- One sheet of the stator core of a two-phase stepper motor with 1.8 degree steps. The core is 23 mm long.
- Rotor inside it: 29.8 mm across, 50 teeth, air gap 0.1 mm.
- Eight coils, one on each pole, every 45° from 0°. Each has 110 turns of 0.265 mm wire over 1 mm of insulation.
- Housing bore: 53.6 mm. The core slides in and is bonded.
- Four M3 screws run past the core on a 49.6 mm circle, at 45° and every 90°.
- An insulator key, 1.5 mm wide, enters the core's edge at 90°, from radius 25.3 to 26.2.
- The winding reaches about 115 °C, and the field reverses about 1,000 times a second at top speed.
- 920,000 sheets a year.

A field that changes this fast needs thin sheet, and 0.5 mm M400-50A makes the core from 46 pieces. A progressive die stamps them. Four half-sheared pegs lock each sheet to the next, and the stack is then ground to 53.58 mm outside and 30 mm inside, since a stamped edge can't hold a 0.1 mm gap.

Each pole has five teeth at the rotor's pitch of 7.2 degrees. They are 0.8 mm wide, 0.42 of the pitch, with grooves 0.8 deep. Five teeth make 4 mm of iron, so a 5 mm pole doesn't choke them. The yoke carries half a pole's flux each way and is 2.8 mm at its thinnest, behind the slots.

The screw notches and the keyway lie behind poles, away from that thin place. The price is a neck of about 2 mm between notch and slot corner at four poles, which will saturate first. Flat slot backs suit straight-sided insulation.

The model, in FreeCAD:

```python
"""Stator lamination."""

import math
import FreeCAD as App
import Part
from FreeCAD import Vector

TIE_CIRCLE, TIE_ANGLE, TIES = 49.6, 45, 4
TIE_HOLE_D = 3.4
SHELL_BORE = 53.6
SHEET_T = 0.5
STATOR_PLAY = 0.02
STATOR_D, STATOR_BORE = SHELL_BORE - STATOR_PLAY, 30
POLES, POLE_TEETH, POLE_W, SHOE_R, YOKE_R, SLOT_R = 8, 5, 5, 16.5, 22.2, 0.3
TEETH, TOOTH_W, TOOTH_H = 50, 0.8, 0.8
TOOTH_PITCH = 360 / TEETH
DIMPLES, DIMPLE_D, DIMPLE_H = 4, 1.4, 0.25  # half-sheared pegs, which the blanking punch clinches into the sheet before
STATOR_DIMPLE_R, STATOR_DIMPLE_ANGLE = 24.9, 32
KEY_ANGLE = 90
KEY_W = 1.5
KEY_PLAY = 0.1
KEYWAY_R = 25
ORIGIN, Z = Vector(0, 0, 0), Vector(0, 0, 1)


def lean(height, degrees):
    return height * math.tan(math.radians(degrees))


def polar(radius, degrees):
    return radius * math.cos(math.radians(degrees)), radius * math.sin(math.radians(degrees))


def outline(corners):
    """A face through corners (a, b), or (a, b, radius) where one is rounded."""
    points = [Vector(corner[0], corner[1], 0) for corner in corners]
    bends = []
    for i, corner in enumerate(corners):
        point = points[i]
        if len(corner) == 3:
            radius = corner[2]
            back = (points[i - 1] - point).normalize()
            ahead = (points[(i + 1) % len(points)] - point).normalize()
            half = back.getAngle(ahead) / 2
            inward = (back + ahead).normalize()
            start = point + back * (radius / math.tan(half))
            middle = point + inward * (radius / math.sin(half) - radius)
            end = point + ahead * (radius / math.tan(half))
            bends.append((start, middle, end))
        else:
            bends.append((point,))
    edges = []
    for i, bend in enumerate(bends):
        edges.append(Part.LineSegment(bends[i - 1][-1], bend[0]).toShape())
        if len(bend) == 3:
            edges.append(Part.Arc(*bend).toShape())
    return Part.Face(Part.Wire(edges))


def long_hole(radius, separation, width):
    """A face with round ends, lying along x with its middle at radius."""
    a, b, r = radius - separation / 2, radius + separation / 2, width / 2
    return Part.Face(Part.Wire([
        Part.LineSegment(Vector(a, -r, 0), Vector(b, -r, 0)).toShape(),
        Part.Arc(Vector(b, -r, 0), Vector(b + r, 0, 0), Vector(b, r, 0)).toShape(),
        Part.LineSegment(Vector(b, r, 0), Vector(a, r, 0)).toShape(),
        Part.Arc(Vector(a, r, 0), Vector(a - r, 0, 0), Vector(a, -r, 0)).toShape(),
    ]))


def both_sides(half):
    """The corners of a stator slot from those beside the pole at 0, mirrored about the middle of the slot."""
    c, s = polar(1, 360 / POLES)
    other = [(u * c + v * s, u * s - v * c, *radius) for u, v, *radius in reversed(half)]
    return half + other[1:]


STATOR_DIMPLES = [polar(STATOR_DIMPLE_R, STATOR_DIMPLE_ANGLE + 360 / DIMPLES * k) for k in range(DIMPLES)]
KEYWAY = [(KEYWAY_R, -(KEY_W + KEY_PLAY) / 2, SLOT_R), (STATOR_D / 2 + 0.5, -(KEY_W + KEY_PLAY) / 2), (STATOR_D / 2 + 0.5, (KEY_W + KEY_PLAY) / 2), (KEYWAY_R, (KEY_W + KEY_PLAY) / 2, SLOT_R)]
SHOE_ANGLE = TOOTH_PITCH * (POLE_TEETH - 1) / 2 + math.degrees(TOOTH_W / STATOR_BORE)
STATOR_SLOT = both_sides([polar(STATOR_BORE / 2 - 1, SHOE_ANGLE), (SHOE_R, lean(SHOE_R, SHOE_ANGLE), SLOT_R), (SHOE_R, POLE_W / 2, SLOT_R), (YOKE_R, POLE_W / 2, SLOT_R), (YOKE_R, lean(YOKE_R, 180 / POLES))])
STATOR_GROOVE_W = math.pi * STATOR_BORE / TEETH - TOOTH_W
STATOR_GROOVES = [360 / POLES * pole + TOOTH_PITCH * (k - (POLE_TEETH - 2) / 2) for pole in range(POLES) for k in range(POLE_TEETH - 1)]

up = Vector(0, 0, SHEET_T)
slot, keyway = outline(STATOR_SLOT).extrude(up), outline(KEYWAY).extrude(up)
groove = long_hole(STATOR_BORE / 2, 2 * TOOTH_H - STATOR_GROOVE_W, STATOR_GROOVE_W).extrude(up)
tie = long_hole(STATOR_D / 2, STATOR_D - TIE_CIRCLE, TIE_HOLE_D).extrude(up)

sheet = Part.makeCylinder(STATOR_D / 2, SHEET_T).cut(Part.makeCylinder(STATOR_BORE / 2, SHEET_T))
cutters = [slot.rotated(ORIGIN, Z, 360 / POLES * k) for k in range(POLES)]
cutters += [groove.rotated(ORIGIN, Z, angle) for angle in STATOR_GROOVES]  # five teeth a pole
cutters += [tie.rotated(ORIGIN, Z, TIE_ANGLE + 360 / TIES * k) for k in range(TIES)]  # the tie screws pass behind the poles
cutters.append(keyway.rotated(ORIGIN, Z, KEY_ANGLE))
sheet = sheet.cut(cutters).removeSplitter()

pegs = [Part.makeCylinder(DIMPLE_D / 2, SHEET_T + DIMPLE_H, Vector(x, y, 0)) for x, y in STATOR_DIMPLES]
hollows = [Part.makeCylinder(DIMPLE_D / 2, DIMPLE_H, Vector(x, y, 0)) for x, y in STATOR_DIMPLES]
sheet = sheet.fuse(pegs).removeSplitter().cut(hollows)

result = sheet.removeSplitter()
Part.show(result)
```
